Carry a silicone tyre on the driven axle of a small racing robot. The tyre is 61 mm across and 25 mm wide, with a 46 mm bore and a recess 2 mm wide and 49.4 mm across at each side, and it must not creep or lift at 2,280 rpm. The acetal shaft is 5.4 mm across with two flats 3.7 mm apart where it leaves the gearbox, narrows by 0.6° a side to 5.22 and 3.52 mm, and ends 7.7 mm inboard of the wheel's middle plane. The gearbox face is 16.7 mm inboard, and screw heads up to 24.7 mm from the axis reach to 13.55 mm. The wheel transmits 0.04 N m, carries 21 N at worst, and is pushed on and pulled off by hand. 4,000 a year.

The tyre's seat is 48 mm across, so the 46 mm bore stretches by 4.3%. I estimate 2.4% of growth at full speed, so it still grips. Lips 2 mm wide and 51.4 mm across fill the tyre's recesses and keep it from walking off.

I mould the rim in ABS, stiff enough for a thin barrel and tough enough for knocks. The seat between the lips is an undercut, so two slides form it.

The rim's back is 12.5 mm inboard, 1.05 mm from the screw heads. Only the hub, 7.8 mm across, reaches further: to 15.5 mm, 1.2 mm short of the gearbox. That gives it 7.8 mm of shaft. Its bore is moulded 0.06 mm under the shaft's nominal size and narrows at the same 0.6°, so it grips by 0.04 mm all along, and a small rib on each flat crushes as it goes on, which takes up the scatter of both mouldings. A 45° mouth leads the shaft in.

Five spokes join hub and barrel. They are hollow from the back with 1.4 mm walls, which saves weight and avoids sink marks on most of the face. The hollows run out to 21.9 mm from the axis, 0.1 mm short of the barrel's bore, so about 2.1 mm of wall is left at each spoke's tip. Ended 2.1 mm short of the bore, they would leave a lump about 4 mm thick there, which can sink.

The model, in CadQuery:

```python
"""Rim."""

import math
import cadquery as cq

DRAFT, PIN_DRAFT = 1, 0.6
WHEEL_W = 25
TRACK = 153
RIM_LIP_R, RIM_LIP_W, RIM_BORE_R, RIM_LEDGE_R = 25.7, 2, 22, 20.3
RIM_WELL_R = 24  # the tyre's seat between the lips
RIM_GROOVE_R = 24.3
SPOKES, SPOKE_ROOT, SPOKE_TAPER, SPOKE_FILLET, SPOKE_WALL = 5, 9.7, 14.5, 3, 1.4
SPOKE_BACK, SPOKE_TOP, SPOKE_TIP_TOP, LEDGE_H = 5.5, 12.2, 9.7, 1.5
DISH_R, DISH_FLOOR_R, DISH_FLOOR = 8.5, 4.6, 9.5
DIMPLE_D, DIMPLE_R = 1.2, 14.5
HUB_R, HUB_END, HUB_CORE_D = 3.9, -15.5, 3.3
HUB_GRIP, HUB_RIB, HUB_RIB_R = 0.06, 0.12, 0.5  # press on the output shaft, with a crush rib on each flat
GEAR_Y = 50.4
SHAFT_D = 5.4
SHAFT_FLAT = 3.7
SHAFT_L = 36.8


def polar(r, angle):
    return (r * math.cos(angle), r * math.sin(angle))


def double_d(d, flats):
    return cq.Sketch().circle(d / 2).rect(flats, 2 * d, mode="i")


def star(inset=0):
    """The five spokes, their edges drawn in by inset."""
    step, taper = math.pi / SPOKES, math.radians(SPOKE_TAPER)
    root = SPOKE_ROOT - inset / math.sin(step + taper)
    x, y = polar(root, step)
    end = RIM_BORE_R - 0.1 if inset else RIM_BORE_R + 0.8  # the hollows reach the barrel: a solid tip would sink
    tip = complex(end, y - (end - x) * math.tan(taper))
    turns = [complex(*polar(1, 2 * step * k)) for k in range(SPOKES)]
    points = [(p.real, p.imag) for turn in turns for p in (tip.conjugate() * turn, tip * turn, complex(x, y) * turn)]
    roots = cq.selectors.BoxSelector((-12, -12, -1), (12, 12, 1))
    return cq.Sketch().polygon(points + points[:1]).vertices(roots).fillet(SPOKE_FILLET + inset).reset()


def spoke_height(r):
    """The spokes' faces curve down from the dish to the barrel."""
    return SPOKE_TOP - (SPOKE_TOP - SPOKE_TIP_TOP) * ((r - DISH_R) / (RIM_BORE_R - DISH_R)) ** 2


def spoke_rooms():
    """The hollows in the spokes' backs."""
    floor, knee = DISH_FLOOR - SPOKE_WALL, DISH_R + 0.6
    start, middle, end = [(r, spoke_height(r) - SPOKE_WALL) for r in (RIM_BORE_R, DIMPLE_R, knee)]
    ceiling = (
        cq.Workplane("XZ")
        .moveTo(*start)
        .threePointArc(middle, end)
        .lineTo(DISH_FLOOR_R + 0.5, floor)
        .lineTo(HUB_R + 0.3, floor)
        .lineTo(HUB_R + 0.25, SPOKE_BACK)
        .lineTo(RIM_BORE_R, SPOKE_BACK)
        .close()
        .revolve(360, (0, 0, 0), (0, 1, 0))
    )
    return (
        cq.Workplane("XY", origin=(0, 0, SPOKE_BACK))
        .placeSketch(star(SPOKE_WALL))
        .extrude(WHEEL_W / 2 - SPOKE_BACK, taper=DRAFT)
        .intersect(ceiling)
    )


face, well = WHEEL_W / 2, WHEEL_W / 2 - RIM_LIP_W
lean = math.tan(math.radians(DRAFT))
ledge = SPOKE_BACK + LEDGE_H

start, middle, end = [(r, spoke_height(r)) for r in (RIM_WELL_R, DIMPLE_R, DISH_R)]
crown = (
    cq.Workplane("XZ")
    .moveTo(*start)
    .threePointArc(middle, end)
    .lineTo(DISH_FLOOR_R, DISH_FLOOR)
    .lineTo(0, DISH_FLOOR)
    .lineTo(0, SPOKE_BACK)
    .lineTo(RIM_WELL_R, SPOKE_BACK)
    .close()
    .revolve(360, (0, 0, 0), (0, 1, 0))
)

barrel_points = [
    (RIM_BORE_R + lean * (face + SPOKE_BACK), -face),
    (RIM_LIP_R, -face),
    (RIM_LIP_R, -well),
    (RIM_WELL_R, -well),
    (RIM_WELL_R, well),
    (RIM_LIP_R, well),
    (RIM_LIP_R, face),
    (RIM_BORE_R + lean * (face - ledge), face),
    (RIM_BORE_R, ledge),
    (RIM_LEDGE_R + 0.1, ledge),
    (RIM_LEDGE_R, SPOKE_BACK),
    (RIM_BORE_R, SPOKE_BACK),
]
hub_points = [(0, HUB_END), (HUB_R, HUB_END), (HUB_R + 0.25, SPOKE_BACK), (0, SPOKE_BACK)]
barrel = (
    cq.Sketch()
    .polygon(barrel_points + barrel_points[:1])
    .vertices("<Y or >Y")
    .fillet(0.6)
    .reset()
    .push([(RIM_GROOVE_R, face + 0.1)])
    .circle(0.35, mode="s")
    .reset()
    .polygon(hub_points + hub_points[:1])
)

dimples = (
    cq.Workplane("XY", origin=(0, 0, spoke_height(DIMPLE_R) - 0.4))
    .polarArray(DIMPLE_R, 0, 360, SPOKES)
    .circle(DIMPLE_D / 2)
    .extrude(1)
)

stop = GEAR_Y + SHAFT_L / 2 - TRACK / 2
hub_plane = cq.Workplane("XY", origin=(0, 0, HUB_END))
socket = (
    double_d(SHAFT_D - HUB_GRIP, SHAFT_FLAT - HUB_GRIP)  # TT wheel shaft
    .parray((SHAFT_FLAT - HUB_GRIP) / 2 - HUB_RIB + HUB_RIB_R, 0, 360, 2)
    .circle(HUB_RIB_R, mode="s")
    .reset()
)
bore = hub_plane.placeSketch(socket).extrude(stop - HUB_END, taper=PIN_DRAFT)
lead_in = hub_plane.placeSketch(double_d(SHAFT_D + 0.7, SHAFT_FLAT + 0.7)).extrude(0.7, taper=45)
core = cq.Solid.makeCone(
    HUB_CORE_D / 2, HUB_CORE_D / 2 - 0.15, DISH_FLOOR - SPOKE_WALL - stop, cq.Vector(0, 0, stop)
)

rim = (
    cq.Workplane("XY", origin=(0, 0, SPOKE_BACK))
    .placeSketch(star())
    .extrude(face - SPOKE_BACK, taper=DRAFT)
    .intersect(crown)
    .union(cq.Workplane("XZ").placeSketch(barrel).revolve(360, (0, 0, 0), (0, 1, 0)))
    .cut(spoke_rooms())
    .cut(dimples)
    .cut(bore)
    .cut(lead_in)
    .cut(cq.Workplane(obj=core))
)

result = rim
```
